Inside each arm of a spray drone, a carbon tube of 56 mm bore, two motor drivers get their current through plugs. This part closes the tube on the side toward the arm's folding joint, so that spray doesn't reach the drivers' wires, and it keeps the plugs from rattling. From the tube's axis, two mated plug pairs lie 7 mm above and below. Each is 40 mm long with a round-ended section 26 mm wide and 12 mm high. A 3.5 mm signal lead passes 19 mm to one side, level with the axis. When a driver is replaced, its plug must pull out by hand and go back in. The arm shakes with the rotors and gets warm. The product needs 240 of these a year.

Holding, sealing and letting go by hand all ask for something elastic, so this is a rubber disc. EPDM stands water, weather and warmth.

It is 55.9 mm across, just under the tube's bore, and is glued in. Two windows of 25.6 × 11.6 mm are 0.4 mm smaller than the plugs, so the rubber grips them all round, yet a pull frees them. A strip of 2.4 mm stays between the windows and keeps the plugs apart. The signal lead has a 3.1 mm hole, which is also 0.4 mm smaller than what it grips. A hole of the lead's own 3.5 mm would leave no squeeze on it, and spray would creep in along it.

At 4 mm the disc is thick enough to stand square in the tube and thin enough to give way when a plug is pushed in. Everything is a straight cut through flat sheet, so a laser makes it without a mould.

CAD program (build123d, mm):

```python
"""Cable holder. Shuts the drivers' room toward the hinge. A driver's leads draw their plugs out through the tube's ports when it is taken off."""

from build123d import *

LEAD_D = 3.5
LEAD_GRIP = 0.4  # how much the lead's hole is smaller, so that the rubber seals on it


def grid(xs, ys):
    return [(x, y) for x in xs for y in ys]


def both(v):
    return -v, v


TUBE_D = 60
TUBE_WALL = 2
HOLDER_T = 4
WIRE_LANE = 7
BUS_LANE = 19
POWER_PLUG_H = 12
POWER_PLUG_GRIP = 0.4
SUPPLY_PADS = grid([-56], both(WIRE_LANE))
LOW = (Align.CENTER, Align.CENTER, Align.MIN)
HIGH = (Align.CENTER, Align.CENTER, Align.MAX)


def level(z):
    return Plane.XY.offset(z)


def holes(face, points, d, depth):
    """Plain holes that go into a face."""
    with Locations(face), Locations(*points):
        Cylinder(d / 2, depth, align=HIGH, mode=Mode.SUBTRACT)


def plug_face(pads, shrink=0):
    """The outline of a bullet plug with a pole in line with each of these pads."""
    with BuildSketch() as face:
        SlotOverall(2 * pads[-1][1] + POWER_PLUG_H - shrink, POWER_PLUG_H - shrink)
    return face.sketch


leads = [(BUS_LANE, 0)]
d = LEAD_D - LEAD_GRIP
pads = SUPPLY_PADS

with BuildPart() as disc:
    Cylinder(TUBE_D / 2 - TUBE_WALL - 0.05, HOLDER_T, align=LOW)
    for at in leads:
        holes(level(HOLDER_T), [at], d, HOLDER_T)
    for y in both(WIRE_LANE) if pads else ():
        extrude(Pos(0, y) * plug_face(pads, POWER_PLUG_GRIP), HOLDER_T, mode=Mode.SUBTRACT)

result = disc.part
```
